- Hollow shaft that feeds a spinning nozzle bar with 30 l/min at 3,000 bar; up to 1,500 rpm; 40 a year.
- Datum: lower end of the swivel's housing, z up.
- Nozzle bar: top face at z −12, M14 x 1 thread, and a 60° conical seat behind it, narrowing from 9.5 mm.
- A nut, bore 17.4 mm, surrounds the shaft at z 0 to 9.
- Bearings, bore 17, at z 10 to 34 and 60 to 70; a brake cage between them. All are pressed on from below.
- Lip seal for 10 mm at z 74 to 81.
- A carbide bush, bore 5 mm, at z 97 to 113 seals the upper end on a film of water.
- The water pushes the shaft down with 5.9 kN, which must reach the inner rings.

The bush fixes the upper end at 5 mm, and there the wall is critical. The water also presses on the stem's end face, so with a 2.5 mm bore the equivalent stress is 2 × 300 × 2.49² / (2.49² − 1.25²) = 802 MPa. That calls for a steel that is both strong and tough. Hardened 420 stainless is strong enough but brittle, and a pit in its wet bore could start a crack that bursts it. So I use 15-5 PH stainless, aged to H1025, which yields at 1,000 MPa or more, 1.25 times the stress. It is turned, aged and ground on its seats. The water runs at 102 m/s in this bore, so it widens to 3.5 mm as soon as the outside allows, at z 83.

A 21 mm collar at z 70 passes the thrust into the stack of inner rings. From there down one ground diameter of 17 mm takes bearings and cage.

At the foot the M14 x 1 thread ends in a nose of 58°. It bears with the rim of its 7 mm tip in the 60° seat, so the seal is a narrow line. That rim limits the bore: 6 mm leaves it only 0.5 mm of wall, and the stem's sum then gives 2 × 300 × 3.5² / (3.5² − 3²) = 2,262 MPa, over twice the yield. So the bore is 3.5 mm, gun-drilled from the tip to z 83. The rim then sees 2 × 300 × 3.5² / (3.5² − 1.75²) = 800 MPa, no more than the stem, and the narrower bore costs some 10 bar. Two flats, 15 mm across, just below the housing hold the spindle while the bar is screwed on.

CAD program (CadQuery, mm):

```python
"""Spindle."""

import math
import cadquery as cq

BAR_DROP = 12
BAR_THREAD = 14
BAR_THREAD_L = 12
SEAT_ANGLE, NOSE_ANGLE = 60, 58
SPINDLE_SEAT = (13, 14.5, 9.5, 7)  # core, depth, mouth, tip


def cone_length(across, angle):
    """The length over which a cone widens by that much."""
    return across / 2 / math.tan(math.radians(angle / 2))


def seat_depth(seat, d):
    """How far below its port's face a seat has that diameter."""
    core, depth, mouth, _ = seat
    return depth + (core - mouth) * POINT + cone_length(mouth - d, SEAT_ANGLE)


def seat_nose(seat, d, face=0):
    """The two corners of the nose that seals in a seat: its tip, and where it has grown to that diameter."""
    tip_d = seat[3]
    tip = face - seat_depth(seat, tip_d)
    return [(tip_d, tip), (d, tip + cone_length(d - tip_d, NOSE_ANGLE))]


POINT = math.tan(math.radians(31)) / 2  # height of a drill's point over its diameter
THRUST_Z, THRUST_SIZE, UPPER_Z, UPPER_SIZE, LIP_Z, LIP_SIZE = (10, 22), (17, 40, 12), 60, (17, 35, 10), 74, (10, 19, 7)  # sizes: bore, outside, width
COLLAR_Z = UPPER_Z + UPPER_SIZE[2]
BACKUP_TOP = 97
STEM_D = 5
STEM_LOW = 85
STEM_SEAL_H = 16
SPINDLE_BORE, STEM_BORE = 3.5, 2.5  # a wider bore would weaken the nose's rim; the stem's bore costs 80 bar
SEAL_TOP = BACKUP_TOP + STEM_SEAL_H
SPINDLE_NOSE, SPINDLE_THREAD_END = seat_nose(SPINDLE_SEAT, 12, -BAR_DROP), 2 - BAR_DROP - BAR_THREAD_L
SPINDLE_TIP, STEM_TOP, SPINDLE_FLATS = SPINDLE_NOSE[0][1], SEAL_TOP - 1, (15, 3 - BAR_DROP, 8)
BEARING_SEAT = THRUST_SIZE[0] + 0.01
LIP_SEAT, COLLAR_TOP = LIP_SIZE[0], LIP_Z - 1
STEM_SEAT = STEM_D - 0.02
SPINDLE_BORE_TOP = STEM_LOW - 2
SPINDLE = ([*SPINDLE_NOSE, (12, SPINDLE_THREAD_END - 1), (BAR_THREAD, SPINDLE_THREAD_END),
            (BAR_THREAD, -BAR_DROP), (12, -BAR_DROP), (12, 3 - BAR_DROP), (16.7, 3 - BAR_DROP, 0.3), (16.7, THRUST_Z[0]), (BEARING_SEAT, THRUST_Z[0]), (BEARING_SEAT, COLLAR_Z),
            (21, COLLAR_Z), (21, COLLAR_TOP, 0.5), (LIP_SEAT, COLLAR_TOP), (LIP_SEAT, STEM_LOW, 1), (STEM_SEAT, STEM_LOW), (STEM_SEAT, STEM_TOP, 0.3)],
           [(SPINDLE_BORE, SPINDLE_TIP), (SPINDLE_BORE, SPINDLE_BORE_TOP),
            (STEM_BORE, SPINDLE_BORE_TOP + (SPINDLE_BORE - STEM_BORE) * POINT), (STEM_BORE, STEM_TOP)])


def chamfered(parts):
    """A turned section's outline as (radius, z) points, with the chamfers cut."""
    outside, inside = parts
    loop = [(p[0] / 2, p[1], p[2] if len(p) > 2 else 0) for p in (*outside, *inside[::-1])]
    cut = []
    for k, (r, z, c) in enumerate(loop):
        if not c:
            cut.append((r, z))
            continue
        for n in (loop[k - 1], loop[(k + 1) % len(loop)]):
            a, b = n[0] - r, n[1] - z
            cut.append((r + c * a / math.hypot(a, b), z + c * b / math.hypot(a, b)))
    return cut


def flats_waste(flats, z, height):
    """What the mill takes off a round to leave two flats for a spanner."""
    return (
        cq.Workplane("XY", origin=(0, 0, z))
        .circle(flats)
        .extrude(height)
        .cut(cq.Workplane("XY", origin=(0, 0, z)).box(flats, 3 * flats, height, centered=(True, True, False)))
    )


spindle = (
    cq.Workplane("XZ")
    .polyline(chamfered(SPINDLE))
    .close()
    .revolve(360, (0, 0, 0), (0, 1, 0))
    .cut(flats_waste(*SPINDLE_FLATS))
)

result = spindle
```
